One bracket must carry the electronics in a drone's nose. Datum: X across from the centre line, Y aft from the aircraft's middle, Z up from the moulded nose shell's roof, on which it lies. The roof is 86 mm wide across its edges, which are rounded to 7.5 mm; beside it the shell drops by 40 mm.

- Fixing: four M4 bolts through the front crossbeam at X ±22 and ±75, at Y −371, Z 28.5. The face there leans aft by 11° going up.
- On top: flight controller on M4 buffers with 10 mm studs at (±44, −417 ± 22); board on M3 posts at (95 ± 30.5, −416 ± 25.5); receiver, M3, at (−96 ± 26, −424); M4 cover posts at (±56, −453) and (±136, −392).
- Underneath: camera, M3, at (±24, −440), screwed up through the shell. Plugs pass a 16 mm way at (0, −404).
- In front: a radar facing forward at Y −467, with M3 screws at X ±34, Z 39 ± 17.
- About 1.1 kg in all, 0.4 kg of it the nose cover on its posts, 2 g.
- 3,000 a year.

The units need three faces: a level floor, an upright one for the radar and one that leans with the crossbeam. One sheet with two bends gives all three and keeps them in fixed relation. At 3,000 a year laser cutting and a press brake need no special tool. 5052-H32 bends to a 4 mm inside radius without cracking.

Most units are fitted from one side, with the shell close below, so nuts are out of reach. The sheet is 4 mm thick to hold the threads itself: eight turns of M3 or nearly six of M4. The load, about 22 N at 2 g, would need much less.

The buffers' studs are cut from 10 to 6 mm and deburred before they are fitted. At full length they would reach 6 mm below the floor and run 0.9 mm into the shell's wall beside the roof. At 6 mm they still fill the thread and clear the roof's rounded edge by 0.9 mm.

The floor is 288 mm wide, to reach the outer cover posts, and its front corners are cut back. The front flange is 80 mm wide and 66 mm high for the radar. The rear one is 180 mm wide, spans all four bolts and leans 11°. Holes are drilled and tapped after bending, so bend tolerance does not shift them. The tray is anodised.

CAD program (OpenSCAD, mm):

```openscad
// Avionics tray. Z is counted from the ground here: the tray's underside, the brief's Z 0, lies at 596.5.

$fn = 96;

FRAME_Z = 553;
FRAME_PITCH = 11;
BEAM_W = 30;
CROSS_Y = 360;
END_Y = CROSS_Y + BEAM_W / 2;
TRAY_BOLTS = [-75, -22, 22, 75];
CLEAR_M4 = 4.5;
WALL = 2.5;
RECESS_Z = 594;
GIMBAL_Y = -440;
GIMBAL_SCREWS = [-24, 24];
GIMBAL_WAY = [0, -404];
PLUG_WAY_D = 16;
POSTS = [[-56, -453], [56, -453], [-136, -392], [136, -392]];
TRAY_T = 4;
TRAY_R = 4;
TRAY_Z = RECESS_Z + WALL;
TRAY_FRONT = -467;
TRAY_FLANGES = [[80, 66], [180, 48]];  // width, height
TRAY_OUTLINE = [[-144, -384, 4], [-144, -436, 8], [-114, -458.5, 8],
                [114, -458.5, 8], [144, -436, 8], [144, -384, 4]];
RADAR_SCREWS = [for (x = [-34, 34], y = [-17, 17]) [x, y]];
CONTROLLER_AT = [0, -417];
CONTROLLER_FEET = [for (x = [-44, 44], y = [-22, 22]) [x, y]];  // the buffers' studs are cut to 6 mm, to clear the shell
RECEIVER_AT = [-96, -424];
RECEIVER_FEET = [-26, 26];
SIGNAL_AT = [95, -416];
SIGNAL_HOLES = [for (x = [-30.5, 30.5], y = [-25.5, 25.5]) [x, y]];

function unit(v) = v / norm(v);
function left(v) = [-v[1], v[0]];
function xy(p) = [p[0], p[1]];

// The arc that rounds a corner, as points.
function corner(before, point, after, radius) =
    radius == 0 ? [point] :
    let (a = unit(before - point),
         b = unit(after - point),
         half = acos(a * b) / 2,
         centre = point + unit(a + b) * radius / sin(half),
         start = point + a * radius / tan(half) - centre,
         from = atan2(start[1], start[0]),
         sweep = sign(cross(b, a)) * (180 - 2 * half),
         steps = $fn / 4)
    [for (i = [0 : steps])
        centre + radius * [cos(from + sweep * i / steps), sin(from + sweep * i / steps)]];

// A closed line through [x, y, corner radius].
function rounded_line(points) =
    let (n = len(points))
    [for (k = [0 : n - 1])
        each corner(xy(points[(k + n - 1) % n]), xy(points[k]), xy(points[(k + 1) % n]), points[k][2])];

// The edge view of sheet with one bend to the left: points follow one face, and the metal lies to their left.
module strip(points, thickness, radius) {
    a = unit(points[1] - points[0]);
    b = unit(points[2] - points[1]);
    far = [points[0] + left(a) * thickness,
           points[1] + left(a + b) * thickness / (1 + a * b),
           points[2] + left(b) * thickness];
    polygon(rounded_line([
        [points[0][0], points[0][1], 0],
        [points[1][0], points[1][1], radius + thickness],
        [points[2][0], points[2][1], 0],
        [far[2][0], far[2][1], 0],
        [far[1][0], far[1][1], radius],
        [far[0][0], far[0][1], 0]
    ]));
}

// Where a plane across the frame cuts the height z.
function frame_y(along, z) = (along + (z - FRAME_Z) * sin(FRAME_PITCH)) / cos(FRAME_PITCH);

TRAY_BACK = frame_y(-END_Y - WALL, TRAY_Z);
TRAY_LINE = [[TRAY_FRONT, TRAY_Z + TRAY_FLANGES[0][1]],
             [TRAY_FRONT, TRAY_Z],
             [TRAY_BACK, TRAY_Z],
             [TRAY_BACK + TRAY_FLANGES[1][1] * sin(FRAME_PITCH),
              TRAY_Z + TRAY_FLANGES[1][1] * cos(FRAME_PITCH)]];
RADAR_UP = 39;
TAPS_M4 = concat(POSTS, [for (p = CONTROLLER_FEET) CONTROLLER_AT + p]);
TAPS_M3 = concat([for (p = SIGNAL_HOLES) SIGNAL_AT + p],
                 [for (x = RECEIVER_FEET) RECEIVER_AT + [x, 0]],
                 [for (x = GIMBAL_SCREWS) [x, GIMBAL_Y]]);

middle = (TRAY_FRONT + TRAY_BACK) / 2;

module holes(spots, d) {
    for (p = spots)
        translate([p[0], p[1], 0])
            cylinder(d = d, h = 3 * TRAY_T, center = true);
}

module flange(line, width) {
    rotate([90, 0, 90])
        linear_extrude(height = width, center = true)
            strip(line, TRAY_T, TRAY_R);
}

module tray() {
    difference() {
        union() {
            flange([TRAY_LINE[0], TRAY_LINE[1], [middle, TRAY_Z]], TRAY_FLANGES[0][0]);
            flange([[middle, TRAY_Z], TRAY_LINE[2], TRAY_LINE[3]], TRAY_FLANGES[1][0]);
            translate([0, 0, TRAY_Z])
                linear_extrude(height = TRAY_T)
                    polygon(rounded_line(TRAY_OUTLINE));
        }

        translate([0, 0, TRAY_Z]) {
            holes(TAPS_M4, 4);
            holes(TAPS_M3, 3);
            holes([GIMBAL_WAY], PLUG_WAY_D);
        }

        // radar screws in the front flange
        translate([0, TRAY_FRONT, TRAY_Z + RADAR_UP])
            rotate([90, 0, 0])
                holes(RADAR_SCREWS, 3);

        // bolts to the frame, square to the back flange
        translate([0, 0, FRAME_Z])
            rotate([-FRAME_PITCH, 0, 0])
                translate([0, -END_Y - WALL, 0])
                    rotate([90, 0, 0])
                        holes([for (x = TRAY_BOLTS) [x, 0]], CLEAR_M4);
    }
}

tray();
```
